This arm carries the right drive wheel and gearmotor of a 65 kg indoor vehicle, and lets the wheel move 8 mm up and down.

Datum: the axle, at the gearbox's mounting face; x to the pivot, y up, z out to the wheel.

- Bearing housing: 44 mm spigot on the axle. Four M6 screws clamp it through the arm to the gearbox, on a 62 mm circle at 12°, 102°, 192° and 282° from x.
- Pivot boss: axis at x 125, y −33; neck 20 mm, its shoulder at z −40.
- Castor: sweeps a radius of 48 mm about x 124, z 31, below y −1.
- Spring: 28 mm wide, round an upright M8 bolt at x −70, z 25; it bears at y 38. Rubber stops on that bolt end the travel.
- Base plate: from y −1 to 5. The drive slides in from the side through a bay in it, x −58 to 58 at its narrowest; inside z 9 the bay reaches x −93.
- Nothing below y −53.
- Worst load: 320 N up at the wheel, z 57, with the arm on its upper stop.
- 100 a year.

Axle, pivot and spring lie in three planes, with a castor between them. One piece of 5 mm S235, laser-cut and folded three times, joins them; only the boss is welded in. Zinc plating follows.

Two bends of 45° step the arm 40 mm inward, starting at x 50, so that it passes inside the castor. The strip there is 32 mm deep. On the upper stop the tab holds 320 × 125 / 203 = 197 N, and a twist of about 18 N m is left in the strip: 18,000 / (0.30 × 32 × 5²) = 75 MPa.

The third bend makes a 34 mm wide tab under the spring. As the arm tilts 3.8°, the tab, 71 mm above the pivot, shifts 4.7 mm along x. Its slot is therefore 19 × 10 mm, which gives the 8 mm bolt 5.5 mm each way.

The hub hole is 44.4 mm and the boss hole 20.4 mm, to drop over their spigots.

CAD program (build123d, mm):

```python
"""Mirrored swing arm. For the right side. Its gearbox leans towards the pivot, so that the two motors pass each other."""

from math import cos, radians, sin
from build123d import *

BASE_Z, BASE_T = 74, 6  # underside and thickness of the base plate, which takes threads up to M6
ARM_T = 5
CLEAR = {3: 3.4, 4: 4.5, 5: 5.5, 6: 6.6, 8: 9, 10: 11}  # clearance holes
WHEEL_D = 150
ARM_Y = 113  # inner face of the swing arm, which carries the gearbox
HOUSING_D = 44
FLANGE_PCD = 62
ARM_HOLE_PLAY = 0.4
GEARBOX_W = 80
GEARBOX_TILT = 57
PIVOT_X, PIVOT_Z, ARM_EYE_R = -125, 42, 16  # both arms pivot at the front and low down, so that both wheels take a push alike
CRANK_X, CRANK_IN, CRANK_ANGLE, ARM_HEEL_X = -50, 40, 45, -20  # the arm steps inward, past the castor
BOSS_NECK = 20
GUIDE_X = 70
GUIDE_Y = 138
TAB_Z, TAB_W, TAB_OUT, TAB_SLOT = 113, 34, 153, (19, 10)  # the arm's tab under the spring
RISING = (Align.CENTER, Align.MIN)


def polar(radius, angle):
    return radius * cos(radians(angle)), radius * sin(radians(angle))


def fold(plane, x, y, turn, length, angle, t, radius=None):
    """Adds a bend to the sheet that lies from 0 to t on the plane, and gives the plane of its flange.

    The bend starts at (x, y) and leads along +y, turned by turn; a positive angle folds towards +z."""
    radius = radius or t
    root, centre = plane.location * Pos(x, y) * Rot(0, 0, turn), t + radius if angle > 0 else -radius
    section = Face(Wire.make_polygon([(-length / 2, 0, 0), (length / 2, 0, 0), (length / 2, 0, t), (-length / 2, 0, t)]))
    revolve(section.moved(root), Axis((0, 0, centre), (1 if angle > 0 else -1, 0, 0)).located(root), abs(angle))
    return Plane(root * Pos(0, 0, centre) * Rot(angle, 0, 0) * Pos(0, 0, -centre))


def flange(plane, length, width, t, holes=(), d=0, corner=3):
    """Adds a plain flange with rounded corners after a bend."""
    with BuildSketch(plane, mode=Mode.PRIVATE) as outline:
        Rectangle(length, width, align=RISING)
        fillet(outline.vertices().group_by(Axis.Y)[-1], corner)
        if holes:
            with Locations(*holes):
                Circle(d / 2, mode=Mode.SUBTRACT)
    extrude(outline.sketch, t, dir=plane.z_dir)


BASE_TOP = BASE_Z + BASE_T
AXLE_Z = WHEEL_D / 2
PIVOT_UP = PIVOT_Z - AXLE_Z
TILTED_HOLES = [polar(FLANGE_PCD / 2, 45 + 90 * k + GEARBOX_TILT) for k in range(4)]


def swing_arm():
    """The left arm without the gearbox's screw holes; z = 0 is the inner face of its hub."""
    t, hub, depth, slope = ARM_T, GEARBOX_W / 2, 2 * ARM_EYE_R, radians(CRANK_ANGLE)
    root, chin, tab_x1 = TAB_Z - AXLE_Z - 2 * t, BASE_TOP + 1.5 - AXLE_Z, GUIDE_X + TAB_W / 2
    top, bottom = PIVOT_UP + ARM_EYE_R, PIVOT_UP - ARM_EYE_R
    step_l = (CRANK_IN - 3 * t * (1 - cos(slope))) / sin(slope)
    eye_l = CRANK_X - PIVOT_X - 3 * t * sin(slope) - step_l * cos(slope)
    with BuildPart(mode=Mode.PRIVATE) as arm:
        with BuildSketch():
            Circle(hub)
            Polygon((CRANK_X, top), (CRANK_X, bottom), (ARM_HEEL_X, bottom), polar(hub, -70), polar(hub, 170), (CRANK_X + t, top), align=None)
            Polygon((0, chin), (tab_x1, chin), (tab_x1, root), (0, root), align=None)
            Circle((HOUSING_D + ARM_HOLE_PLAY) / 2, mode=Mode.SUBTRACT)
        extrude(amount=t)
        step = fold(Plane.XY, CRANK_X, PIVOT_UP, 90, depth, -CRANK_ANGLE, t)
        with BuildSketch(step):
            Rectangle(depth, step_l, align=RISING)
        extrude(amount=t)
        with BuildSketch(fold(step, 0, step_l, 0, depth, CRANK_ANGLE, t)):
            Rectangle(depth, eye_l, align=RISING)
            with Locations((0, eye_l)):
                Circle(ARM_EYE_R)
                Circle((BOSS_NECK + ARM_HOLE_PLAY) / 2, mode=Mode.SUBTRACT)
        extrude(amount=t)
        tab = fold(Plane.XY, GUIDE_X, root, 0, TAB_W, 90, t)
        flange(tab, TAB_W, TAB_OUT - ARM_Y - 2 * t, t, corner=6)
        with BuildSketch(tab):
            with Locations((0, GUIDE_Y - ARM_Y - 2 * t)):
                SlotOverall(*TAB_SLOT)
        extrude(amount=t, mode=Mode.SUBTRACT)
    return arm.part


with BuildPart() as arm:
    mirror(swing_arm(), about=Plane.YZ)
    with Locations(*TILTED_HOLES):
        Hole(CLEAR[6] / 2)

result = arm.part
```
